- Shuts off most of the air in one intake of a carburettor for a cold start, and stands upright out of the way otherwise.
- Intake: a round bore, 31.7 mm at its narrowest and about 32.4 mm near the top.
- Shaft: 6 mm, crossing the bore 5.5 mm off centre, 12 mm above the narrowest place. It has a flat seat 0.5 mm below its axis, 29.2 mm long, with two M2.5 threads 8 mm each side of the middle.
- Travel from upright to shut: 75°.
- When the engine fires, air must push the shut plate open from about 0.7 kPa, against a spring of 3 N mm.
- It must not touch the bore anywhere in its travel.
- Petrol vapour and damp air; 30,000 a year.

Shut at 75°, the plate must look round from above, so it is an ellipse: 31.4 mm across and 32.5 mm long. With the sheet's thickness, that leaves 0.2 and 0.4 mm to the bore at its two ends.

The ellipse is shifted 5.7 mm along the plate to suit the off-centre shaft. The larger half then catches more air. At 0.7 kPa, the plate's 780 mm² at a lever of 5.7 mm gives 3.1 N mm, just enough to beat the spring.

Upright, the plate stands where the bore is less than 30 mm wide. A full ellipse would jam there, so both sides are cut straight at 29 mm.

It is 1 mm steel DC01, blanked and pierced in one stroke, tumbled and zinc plated. On its seat the sheet is centred on the shaft's axis. To centre it before tightening, the 2.9 mm screw holes leave 0.2 mm each way across the shaft; along the shaft, the ends of the seat leave only 0.1 mm each way.

The part in OpenSCAD (millimetres):

```openscad
// Choke plate.

$fn = 96;

MOUTH_R = 16.3;
PLATE_T = 1;
CHOKE_X = -5.5;
CHOKE_SWING = 75;
CHOKE_SCREW = 8;
CHOKE_HALF = 14.5;  // the plate's sides are trimmed, so that it can stand upright off centre

slant = sin(CHOKE_SWING);

module screws() {
    for (x = [-CHOKE_SCREW, CHOKE_SCREW])
        translate([x, 0])
            circle(r = 1.45);
}

module plate() {
    linear_extrude(height = PLATE_T)
        difference() {
            intersection() {
                translate([0, CHOKE_X / slant])
                    scale([1, 1 / slant])
                        circle(r = MOUTH_R - 0.6, $fn = 192);
                square([2 * CHOKE_HALF, 60], center = true);
            }
            screws();
        }
}

plate();
```
